- The turning part of a laboratory tap, worked by finger and thumb. Its position should show whether the tap is open.
- Datum: centre of the flow passage on the key's axis; z runs toward the user's hand.
- Barrel: ground borosilicate seat from z = −16 to +16, 1:10, 14.5 mm at +16, with two opposite 4 mm ports at 0. Grease film 0.005 mm.
- Washer: z = −16 to −17.5, hole 10.5 mm cut by two flats 8.1 mm apart. It must turn with the key.
- O-ring: 10 mm bore, beyond the washer.
- Nut: round thread 10 × 2 mm, from z = −19.7 to its floor at −27.7. It pulls with 15 N and must be able to draw the key 1.5 mm deeper.
- Torque up to 170 N mm; 50 N side knocks on either end (the nut's at −29.2).
- Reach toward the hand: at most 35 mm.
- Solvents, acids, 121 °C; ten years. 5,000 a year.

Solvents and ten years of use favour solid borosilicate 3.3: it neither creeps nor swells in its seat. The key is hot pressed with handle and tail, drilled from both sides, then ground.

The cone ends at z = −12 and the tail 1.5 mm short of the nut's floor, so the key can sink as it wears. The 4 mm bore is countersunk to 5 mm, so the key may seat 0.5 mm off.

The handle lies along the bore and so shows the flow. At 38 mm long it needs 170 / 38 = 4.5 N at each end.

Two flats, 8.0 mm apart, drive the washer. Each runs out into a hollow of 2 mm radius, and a 1.5 mm radius leads into the cone, since glass breaks from sharp corners. A knock on the nut gives 50 × 14.2 / 80 mm³ = 9 MPa there, before any notch effect, and one on the handle's tip 50 × 12.4 / 50 mm³ = 12 MPa.

The model, in CadQuery:

```python
"""Key."""

import cadquery as cq

TAPER = 1 / 10  # ground cones, on the diameter
SEAT_D, BARREL_HALF, BORE_D = 14.5, 16, 4
UPPER_ARM, LOWER_ARM = "YZ", "ZY"
THREAD_D = 10
THREAD_GRIP = 6.5
FLAT = 4
WASHER_T = 1.5
RING_CORD, RING_SQUEEZE = 2.5, 0.3  # the O-ring is the key's spring: squeezed 12 %, it pulls with 15 N; it seals nothing
RECESS = 0.5
WASHER_AT = -BARREL_HALF - WASHER_T
NUT_AT = WASHER_AT - (RING_CORD - RING_SQUEEZE) + RECESS
GREASE = 0.005  # film on the seat
KEY_SMALL = -BARREL_HALF + 4  # the cone ends short of the washer, so the nut always draws it in
KEY_LARGE = BARREL_HALF + 1.3
SHOULDER = 1.5  # the length and root radius of the slope that leads the cone into its seat
TAIL_END, TAIL_CHAMFER = NUT_AT - RECESS - THREAD_GRIP, 0.7
RELIEF_AT, RELIEF_R, RELIEF_DEPTH = -BARREL_HALF + 1, 2, 0.1  # each flat runs out into a round, unground hollow
SINK_AT, SINK_D = SEAT_D / 2, 6.6  # countersinks open the bore to 5 at the cone: the key may seat 0.5 off
HANDLE_AT, HANDLE_R, HANDLE_LENGTH, HANDLE_BLEND = 28.5, 4, 38, 2
KEY_NECK = [(5.2, 19.3, 2.5), (5, 23.5, 6), (3, HANDLE_AT)]


def seat_r(z):
    return (SEAT_D + TAPER * (z - BARREL_HALF)) / 2


def key_cone(stock=0):
    return [(seat_r(z) - GREASE + stock, z) for z in (KEY_SMALL, KEY_LARGE)]


def turned(profile, plane="XZ", origin=(0, 0, 0)):
    """The solid between a profile and the plane's y axis."""
    ends = [(0, row[1]) for row in (profile[-1], profile[0]) if row[0]]
    points = [row[:2] for row in profile + ends]
    section = cq.Sketch().polygon(points + points[:1])
    for r, z, radius in (row for row in profile if len(row) == 3):
        section = section.reset().vertices(cq.selectors.NearestToPointSelector((r, z, 0))).fillet(radius)
    return (
        cq.Workplane(plane, origin=origin)
        .placeSketch(section.reset())
        .revolve(360, (0, 0, 0), (0, 1, 0))
    )


def pressed_key(stock=0):
    """Tail, cone, neck and handle, before the bore is drilled."""
    tail = [(THREAD_D / 2 - TAIL_CHAMFER, TAIL_END), (THREAD_D / 2, TAIL_END + TAIL_CHAMFER),
            (THREAD_D / 2, KEY_SMALL - SHOULDER, SHOULDER)]
    handle = [(HANDLE_R, end * HANDLE_LENGTH / 2, HANDLE_R - 0.5) for end in (-1, 1)]

    # flats and their reliefs
    relief = (
        cq.Workplane("YZ")
        .center(FLAT - RELIEF_DEPTH + RELIEF_R, RELIEF_AT)
        .circle(RELIEF_R)
        .extrude(THREAD_D, both=True)
    )
    flat = (
        cq.Workplane("YZ")
        .center(FLAT + stock, TAIL_END)
        .rect(RELIEF_R, RELIEF_AT - TAIL_END, centered=False)
        .extrude(THREAD_D, both=True)
        .union(relief)
    )

    return (
        turned(tail + key_cone(stock) + KEY_NECK)
        .cut(flat)
        .cut(flat.mirror("XZ"))
        .union(turned(handle, "YX", (0, 0, HANDLE_AT)))
        # the seam where the neck meets the handle
        .edges(cq.selectors.BoxSelector((-5, -5, HANDLE_AT - 3.5), (5, 5, HANDLE_AT - 0.5)))
        .fillet(HANDLE_BLEND)
    )


key = pressed_key()
for arm in (UPPER_ARM, LOWER_ARM):  # the bore lies along the handle
    key = (
        key.copyWorkplane(cq.Workplane(arm).workplane(offset=SINK_AT))
        .pushPoints([(0, 0)])
        .cskHole(BORE_D, SINK_D, 90, depth=SINK_AT)
    )

result = key
```
